We need the lower end piece of a robot's spring balancer. It joins the barrel to the eye on which the balancer hangs, and it passes on a pull of 8.8 kN that comes and goes with every move.

Heights are from the eye's axis. The eye's neck ends at 62 with an M16 thread. The barrel's end is at 128; it has a seat 155 across and 6 deep, and a welded ring 194 across and 14 thick with eight 6.6 holes on a 181 circle. In the middle a guide tube, 40.06 outside and 32 inside, stands from 108 upwards and must be held firmly and square. The piston comes down to 140.

The robot's arm passes, so stay within 101 mm of the axis. The barrel must breathe, and a fitter needs a way to hold the piston up against its springs. Quantity: 2,000 a year.

The piece is a wide flange on a slim stem. Turned from bar it would start at 16.5 kg and end near 5.7, so at 2,000 a year it is forged in C45. Only the rim and the faces that mate are then turned. The stem, 56 mm at its end, and the back of the flange stay as forged, with 6° of draft and a radius of 8 between them.

The flange is 194 across like the barrel's ring and 18 thick, with eight M6 threads right through. Each screw carries 8,800 / 8 = 1.1 kN. A spigot of 154.9 centres the barrel and ends at 133, 7 mm below the piston.

The guide tube is pressed 25 mm deep into a 40 bore. Below it, one M16 screw goes down through the stem into the eye, its head standing inside the tube.

Two M8 holes through the flange let the barrel breathe. Screws put into them hold the piston up.

The model, in CadQuery:

```python
"""Balancer foot."""

import math
import cadquery as cq

WIDE_SLIP = 0.05  # off the large spigots

EYE_STEM = 62
EYE_GRIP = 40
BARREL_FROM = 128
FOOT_END = 133
FOOT_D = 194
GUIDE_D = 40
BARREL_SEAT = 155
BARREL_SPIGOT = BARREL_SEAT - 2 * WIDE_SLIP
EDGE = 1
FOOT_STEM, FOOT_BACK, FOOT_FILLET, FORGING_STOCK, FORGING_DRAFT = 56, 110, 8, 2, 6  # the foot is forged, and its stem and back stay so
FOOT_PARTING = (FOOT_BACK + BARREL_FROM) / 2


def foot_forging():
    lean, rim = math.tan(math.radians(FORGING_DRAFT)), FOOT_D / 2 + FORGING_STOCK
    start, face, end = EYE_STEM - FORGING_STOCK, BARREL_FROM + FORGING_STOCK, FOOT_END + FORGING_STOCK
    root = (FOOT_STEM / 2 + (FOOT_BACK - start) * lean, FOOT_BACK)
    parting = rim + (face - FOOT_PARTING) * lean
    sketch = cq.Sketch().polygon([
        (0, start), (FOOT_STEM / 2, start), root, (rim, FOOT_BACK),
        (parting, FOOT_PARTING), (parting, end), (0, end), (0, start),
    ])
    for (x, y), radius in ((root, FOOT_FILLET), ((FOOT_STEM / 2, start), 4), ((rim, FOOT_BACK), 4)):
        sketch = sketch.reset().vertices(cq.selectors.NearestToPointSelector((x, y, 0))).fillet(radius)
    return cq.Workplane("XZ").placeSketch(sketch.reset()).revolve(360, (0, 0, 0), (0, 1, 0))


def balancer_foot():
    """The turned shape; every outer corner has a lead-in."""
    rim, spigot, guide = FOOT_D / 2, BARREL_SPIGOT / 2, GUIDE_D / 2
    screw, head = 17.5 / 2, 27 / 2
    seat, floor = EYE_STEM + EYE_GRIP, 108
    return (
        cq.Workplane("XZ")
        .polyline([
            # outside
            (rim - EDGE, EYE_STEM), (rim, EYE_STEM + EDGE),
            (rim, BARREL_FROM - EDGE), (rim - EDGE, BARREL_FROM),
            (spigot, BARREL_FROM), (spigot, FOOT_END - EDGE), (spigot - EDGE, FOOT_END),
            # inside
            (guide + EDGE, FOOT_END), (guide, FOOT_END - EDGE), (guide, floor),
            (head + EDGE, floor), (head, floor - EDGE), (head, seat),
            (screw + EDGE, seat), (screw, seat - EDGE),
            (screw, EYE_STEM + EDGE), (screw + EDGE, EYE_STEM),
        ])
        .close()
        .revolve(360, (0, 0, 0), (0, 1, 0))
    )


result = foot_forging().intersect(balancer_foot())

# barrel threads, M6
result = result.cut(
    cq.Workplane("XY", origin=(0, 0, EYE_STEM))
    .polarArray(181 / 2, 22.5, 360, 8)
    .circle(6 / 2)
    .extrude(FOOT_END - EYE_STEM)
)

# vents, M8: to hang or take off a balancer, two screws in them hold the piston out
result = result.cut(
    cq.Workplane("XY", origin=(0, 0, FOOT_END + 0.5))
    .pushPoints([(50, 0), (-50, 0)])
    .circle(8 / 2)
    .extrude(-26.5)
)
```
